This wall closes the rear of a split furnace's fixed half, 240 mm from the bore's axis, and carries the door, an estimated 30 kg centred 280 mm from the hinge pin. With x from the parting plane, where fibre faces must meet before steel, and z from mid-height, the hinges take M5 screws at x = 22, z = ±242 and ±278; 25 mm conduit glands sit at x = 110, z = ±310; and a removable cover gives access to terminals at x = 66 and 134, z = -87 to 249, and holds a 120 mm square fan that projects inward at x = 122, z = -160. Roof and floor lie at z = ±360; the column, at x = 205, sends M6 screws in 224 mm from the axis at z = ±100 and ±300; an 8 mm switch plunger crosses the parting edge 225 mm from it at z = -70; 60 a year.

The door's weight pulls at the upper hinge with about 30 x 9.81 x 280/520 = 160 N. In 2 mm sheet an M5 screw would have only two and a half turns of thread. The four hinge holes are therefore 6.5 mm clearance holes, for threaded plates welded behind.

The wall is 2 mm DC01, laser-cut, folded, welded and powder coated. A 28 mm flange along each upright edge stiffens it. One stands 1 mm behind the parting plane and has a 10 mm hole for the plunger; the other lies against the column and takes four M6 clinch nuts.

The service window is 122 x 500 mm. Its width lets the 120 mm fan through with 1 mm each side, and it runs from z = -230 to 270, past the highest terminals. Eight 5.4 mm holes beside it take M4 clinch nuts for the cover.

The gland holes are 25.4 mm.

The model, in FreeCAD:

```python
"""Chamber rear wall."""

import FreeCAD as App
import Part
from FreeCAD import Vector

DEPTH = 480
HALF = DEPTH / 2
SHELL_W = 205
CHAMBER_H = 720
SHEET = 2
BEND_R = 2
WIDE = {3: 4, 4: 5.5, 5: 6.5, 6: 8, 8: 10}  # across bends and welds
CLINCH_HOLE = {4: 5.4, 5: 6.4, 6: 8.7}
X, Y, Z = Vector(1, 0, 0), Vector(0, 1, 0), Vector(0, 0, 1)
BOTH = (-1, 1)
END = CHAMBER_H / 2
SEAM, RIM = 1, 28  # the shell stands back from the fibre's face; width of its flanges
HATCH_AT = (122, 20)
HATCH = (122, 500)
HATCH_SCREWS = [(s * 69, v) for s in BOTH for v in (-225, -75, 75, 225)]
COLUMN_BOLTS = [(s * (HALF - 16), z) for s in BOTH for z in (-300, -100, 100, 300)]  # y, z
HINGE_Z = 260
HINGE_SCREWS = [(22, -18), (22, 18)]  # x, z
CONDUIT_X, CONDUIT_Z, CONDUIT_D = 110, (310, 130), 25  # z: in the fixed half, in the door
SWITCH_Y = HALF - 15
SWITCH_Z = -70


def drill(part, starts, way, d, depth):
    return part.cut([Part.makeCylinder(d / 2, depth, Vector(*start), way) for start in starts])


def folded(path, t, r, start, end):
    """Sheet that lies to the left of the path, bent to the inside radius r, from start to end along Z."""
    points = [Vector(x, y, start) for x, y in path]
    lefts = [Z.cross(b - a).normalize() for a, b in zip(points, points[1:])]
    pairs = list(zip(lefts[:1] + lefts, lefts + lefts[-1:]))
    others = [p + (a + b) * (t / (1 + a.dot(b))) for p, (a, b) in zip(points, pairs)]
    section = Part.Face(Part.makePolygon(points + others[::-1] + points[:1]))
    sheet = section.extrude(Z * (end - start))
    for p, q, (a, b) in list(zip(points, others, pairs))[1:-1]:
        inner, outer = (q, p) if a.cross(b).z > 0 else (p, q)
        for corner, radius in ((inner, r), (outer, r + t)):
            middle = corner + Z * ((end - start) / 2)
            bend = [e for e in sheet.Edges if e.CenterOfMass.distanceToPoint(middle) < 0.001]
            sheet = sheet.makeFillet(radius, bend)
    return sheet


def around(centres, pattern):
    return [(x + u, y + v) for x, y in centres for u, v in pattern]


def wall(side):
    """A shell's front or rear wall on the side -1 or 1, flanged at the parting face and at the back."""
    path = [(SEAM, side * (HALF - RIM)), (SEAM, side * HALF), (SHELL_W, side * HALF), (SHELL_W, side * (HALF - RIM))]
    return folded(path[::-side], SHEET, BEND_R, -END, END)


def wall_holes(part, side, places, d):
    return drill(part, [(x, side * HALF, z) for x, z in places], Y * -side, d, SHEET)


def hinge_holes(part, side):
    part = wall_holes(part, side, around([(0, s * HINGE_Z) for s in BOTH], HINGE_SCREWS), WIDE[5])
    return wall_holes(part, side, [(CONDUIT_X, s * CONDUIT_Z[side > 0]) for s in BOTH], CONDUIT_D + 0.4)


def fixed_wall(side):
    part = wall(side)
    part = drill(part, [(SHELL_W, y, z) for y, z in COLUMN_BOLTS if y * side > 0], X * -1, CLINCH_HOLE[6], SHEET)
    return drill(part, [(SEAM, side * SWITCH_Y, SWITCH_Z)], X, 10, SHEET)


p = fixed_wall(-1)
p = hinge_holes(p, -1)
corner = Vector(HATCH_AT[0] - HATCH[0] / 2, -HALF, HATCH_AT[1] - HATCH[1] / 2)
hatch = Part.makeBox(HATCH[0], SHEET, HATCH[1], corner)
hatch = hatch.makeFillet(6, [e for e in hatch.Edges if e.BoundBox.YLength > SHEET / 2])
p = p.cut(hatch)
p = wall_holes(p, -1, around([HATCH_AT], HATCH_SCREWS), CLINCH_HOLE[4])

result = p
Part.show(result)
```
